The hub of a robot vacuum cleaner's side brush holds bundles of nylon bristle, 2.6 mm across and folded round wire staples, and turns them at about 180 rpm; owners replace the brush by hand, and 400,000 hubs are needed a year. Heights are from the floor: a split square post, 4.5 mm across, points down from a shoulder at 12.4 mm to 5.6 mm, with barbs on two sides that stand 0.4 mm proud at 6.7 to 6.9 mm and slope back to the post by 7.3 mm; round the post, a fixed 9.3 mm sleeve ends at 12.9 mm, and the hub runs in a dish whose roof is at 14.5 mm and 28 mm across. The bristle tips must press on the floor at a radius of 56 mm, and a stalled motor gives 50 mN m.

Bristles that left the hub level would pass over the dust, so the six holes point 18 degrees down. Unbent, the tips would end 7 mm under the floor, and that bend is what presses them on it.

Six slanting holes would need six slides in the mould. I mould the hub as a plain polypropylene cup and drill them afterwards, 2.5 mm wide and 4.6 mm deep. The lower part is coned by the same 18 degrees, so the drill meets the surface square. A spoke 4.3 mm wide backs each hole and leaves nearly 0.9 mm on either side for the staple to bite into. Polypropylene is tough enough not to split there.

The cup is 22 mm across and clears the fixed sleeve. Its square hole is 4.65 mm at the mouth, with a chamfer to find the post. Below 7.3 mm it opens to 6.6 mm, where the barbs spring out.

The part in CadQuery (millimetres):

```python
"""Brush hub. A cup whose lower part is coned square to the tufts."""

from math import radians, tan
import cadquery as cq

THIN = 1.2
DRAFT = 1.0
RIB_DRAFT = 0.6
POST = 4.5
LEDGE_Z = 7.3
HUB_R, HUB_Z, HUB_WAIST, HUB_SEAT, HUB_TOP, SPOKE = 11, 5.4, 10.6, 12.4, 14, 4.3
TUFTS = 6
TUFT_HOLE = 2.5
TUFT_DEPTH = 4.6
TUFT_Z, TUFT_TILT = 7.9, 18  # the holes point down: unbent, the tufts would end 7 under the floor
TUFT_R = HUB_R - (HUB_WAIST - TUFT_Z) * tan(radians(TUFT_TILT))


def lean(rise, angle=DRAFT):
    return abs(rise) * tan(radians(angle))


def pocket(size, corner, depth, draft):
    """A rounded square pocket, sunk from the seat and narrowing by the draft."""
    outline = cq.Sketch().rect(size, size).vertices().fillet(corner)
    return cq.Workplane("YX", origin=(0, 0, HUB_SEAT)).placeSketch(outline).extrude(depth, taper=draft)


floor = HUB_Z + THIN
bottom_r = HUB_R - lean(HUB_WAIST - HUB_Z, TUFT_TILT)
inner_r = HUB_R - 1.3

# the cup with its central post
hub = (
    cq.Workplane("XZ")
    .polyline([
        (0, HUB_Z),
        (bottom_r, HUB_Z),
        (HUB_R, HUB_WAIST),
        (HUB_R + lean(HUB_TOP - HUB_WAIST), HUB_TOP),
        (inner_r + lean(HUB_TOP - HUB_WAIST), HUB_TOP),
        (inner_r, HUB_WAIST),
        (inner_r - lean(HUB_WAIST - floor, TUFT_TILT), floor),
        (9.4 / 2 + lean(HUB_SEAT - floor, RIB_DRAFT), floor),
        (9.4 / 2, HUB_SEAT),
        (0, HUB_SEAT),
    ])
    .close()
    .revolve(360, (0, 0, 0), (0, 1, 0))
    .edges("<Z")
    .chamfer(0.4)
)

# spokes, trimmed to the outer cone
spokes = (
    cq.Workplane("XY", origin=(0, 0, floor))
    .polarArray(7.2, 0, 360, TUFTS)
    .rect(6.2, SPOKE)
    .extrude(HUB_SEAT - 0.9 - floor, taper=DRAFT)
)
outside = (
    cq.Workplane("XZ")
    .polyline([(HUB_R, HUB_WAIST), (bottom_r, HUB_Z), (HUB_R + 1, HUB_Z)])
    .close()
    .revolve(360, (0, 0, 0), (0, 1, 0))
)
hub = hub.union(spokes).cut(outside)

# square socket with a lead-in, and the round recess under its ledge
hub = hub.cut(pocket(POST + 0.15, 0.55, HUB_SEAT - LEDGE_Z, RIB_DRAFT))
hub = hub.cut(pocket(POST + 1.1, 0.9, 0.6, 45))
recess = cq.Solid.makeCone(
    6.6 / 2 + lean(LEDGE_Z - HUB_Z), 6.6 / 2, LEDGE_Z - HUB_Z, pnt=cq.Vector(0, 0, HUB_Z)
)
hub = hub.cut(cq.Workplane(obj=recess))

# tuft holes
tuft = (
    cq.Workplane("XY", origin=(TUFT_R, 0, TUFT_Z))
    .transformed(rotate=(0, 90 + TUFT_TILT, 0))
    .circle(TUFT_HOLE / 2)
    .extrude(TUFT_DEPTH, both=True)
)
for k in range(TUFTS):
    hub = hub.cut(tuft.rotate((0, 0, 0), (0, 0, 1), 360 * k / TUFTS))

result = hub
```
